We need the short shaft that joins a gearbox to a robot's drive wheel and carries the wheel. Datum z = 0 is the suspension arm's outer face, z outward.

Two 6005 bearings (25 bore) sit at z −4 to 8 and 13 to 25, with a spacer between. They need a shoulder of at least 28.2. A lip seal for a 32 shaft sits at z 29 to 36, its lip near 34. It slides on from the inner end and needs a lead-in of 15 to 25 degrees, starting at 29.2 or less. The housing ends at z 36.

The wheel hub seats at z 45, with a 30 bore and six M6 screws on a 48 circle. The gearbox shaft has an ISO 14 spline, 6 x 13 x 16, reaching z 9; its collar ends at z −21. It must carry torque only.

Wheel load is 460 N at z 35, peak torque 40 N m. Floor dust; 400 a year.

Journal, seal track and splined bore must run true to each other, so this is a turned part in C45, which can be induction-hardened where the seal rubs.

The journal is 25.01, a light press in the bearings. A shoulder of 29 satisfies the bearing and is still small enough for the seal's lip. From there a 20 degree cone rises to the 32 track at z 29.1, so the track is full size well before the lip at 34. A circlip groove at z −4 holds the inner bearing.

The flange is 64 across and 8 thick, tapped for the hub's screws. It starts at z 37, 1 mm clear of the housing, and a short pilot centres the wheel.

The spline is cut 0.2 over the gearbox shaft's diameters and 0.1 over its key width, so small offsets don't load the gearbox. It engages over 27 mm. At 40 N m the flanks see about 24 MPa, and the journal, bored to 20, about 22 MPa in torsion.

The 20 bore ends at z 48, inside the hub's 30 bore. Left open, it would let floor dust through the spline's play to the inner bearing, round the lip seal. So a rubber-covered 20 mm end cap, at most 7 thick, is pressed in until it lies 2 below z 48. For it, the bore is toleranced 20 H8 over its outer 10 mm, and its mouth has a lead-in, 21 wide and 1.5 deep, that keeps the edge from cutting the rubber.

The part in CadQuery (millimetres):

```python
"""Wheel shaft."""

import math
import cadquery as cq

SPLINE_HUB = (13.2, 16.2, 3.6)
PILOT_DEPTH = 4
WHEEL_BEARING, BEARING_GAP, SEAL = (25, 47, 12), 5, (32, 42, 7)  # bearing 6005, seal DIN 3760
SHOULDER_D, SEAL_LEAD = 29, 20  # the bearing needs an abutment of 28.2, and the seal's lip a lead-in from 29.2 or less at 15 to 25 degrees
BEARING_END = 2 * WHEEL_BEARING[2] + BEARING_GAP - PILOT_DEPTH
FLANGE_D = 64
FLANGE_Z = 37
FLANGE_T = 8
HUB_PCD = 48
HUB_PILOT = 30
SHAFT_END, SPLINE_END, SHAFT_RELIEF, CLIP_GROOVE = -18, 12, 20, (23.9, 1.3)  # groove DIN 471
CAP_LEAD = (21, 1.5)  # lead-in for the end cap: width and depth. The bore is 20 H8 over its outer 10, and the cap lies 2 below the face


def chamfered(corners):
    """(diameter, z) or (diameter, z, chamfer) round a closed half section -> (radius, z)."""
    points, out = [cq.Vector(c[0] / 2, c[1], 0) for c in corners], []
    for k, (corner, p) in enumerate(zip(corners, points)):
        near = (points[k - 1], points[(k + 1) % len(points)])
        out += [p + (q - p).normalized() * corner[2] for q in near] if len(corner) > 2 else [p]
    return [(p.x, p.y) for p in out]


JOURNAL_D, FLANGE_TOP = WHEEL_BEARING[0] + 0.01, FLANGE_Z + FLANGE_T  # k5
TRACK_Z = BEARING_END + (SEAL[0] - SHOULDER_D) / 2 / math.tan(math.radians(SEAL_LEAD))
SHAFT_OUT = [(JOURNAL_D, SHAFT_END, 1), (JOURNAL_D, BEARING_END), (SHOULDER_D, BEARING_END), (SEAL[0], TRACK_Z), (SEAL[0], FLANGE_Z), (FLANGE_D, FLANGE_Z, 0.5), (FLANGE_D, FLANGE_TOP, 0.5), (HUB_PILOT - 0.04, FLANGE_TOP), (HUB_PILOT - 0.04, FLANGE_TOP + 3, 0.5)]
SHAFT_IN = [(CAP_LEAD[0], FLANGE_TOP + 3), (SHAFT_RELIEF, FLANGE_TOP + 3 - CAP_LEAD[1]), (SHAFT_RELIEF, SPLINE_END), (SPLINE_HUB[0], SPLINE_END), (SPLINE_HUB[0], SHAFT_END, 0.5)]


def splines(size, z, length):
    """Six straight splines, without their core."""
    star = cq.Sketch()
    for turn in (0, 60, 120):
        star = star.rect(size[1], size[2], angle=turn)
    return cq.Workplane("XY", origin=(0, 0, z)).placeSketch(star.clean()).extrude(length)


shaft = (
    cq.Workplane("XZ")
    .polyline(chamfered(SHAFT_OUT + SHAFT_IN))
    .close()
    .revolve(360, (0, 0, 0), (0, 1, 0))
)
groove = (
    cq.Workplane("XY", origin=(0, 0, -PILOT_DEPTH))
    .circle(JOURNAL_D)
    .circle(CLIP_GROOVE[0] / 2)
    .extrude(-CLIP_GROOVE[1])
)
hub_screws = (
    cq.Workplane("XY", origin=(0, 0, FLANGE_TOP))
    .polarArray(HUB_PCD / 2, 0, 360, 6)
    .circle(6 / 2)
    .extrude(-FLANGE_T)
)

result = (
    shaft.cut(groove)
    .cut(splines(SPLINE_HUB, SHAFT_END, SPLINE_END - SHAFT_END))
    .cut(hub_screws)
)
```
